The top deck of a cleaning robot is a shallow tray round the tanks' filling necks, and spilt water has to leave it before it reaches the electronics below. Design the outlet under the tray. The deck is 3 mm mild steel, powder-coated after welding, and its drain hole can be cut to suit. A soft hose of 16 mm bore and 20 mm outside pushes on from below and runs down to the floor. There is no pressure beyond the tray's 20 mm of water, and the only load is the hose's own weight. 200 a year.

A plain piece of tube is enough. It is sawn from 16 mm mild steel tube with a 1.5 mm wall, welded under the deck and coated with it, so there is no joint to seal. The outside fits the hose's bore. The 13 mm inside sets the size of the deck's hole, so no step holds water back. A length of 30 mm leaves nearly two diameters for the hose to grip beyond the weld. A barb would need turning, and a hose with almost no pressure in it doesn't call for one.

The part in CadQuery (millimetres):

```python
"""Tray stub. The tray drains through it to the floor."""

import cadquery as cq

STUB = (16, 1.5, 30)


def ring(outer, inner, length):
    piece = cq.Workplane("XY").circle(outer / 2)
    if inner:
        piece = piece.circle(inner / 2)
    return piece.extrude(length)


d, wall, length = STUB

result = ring(d, d - 2 * wall, length)
```
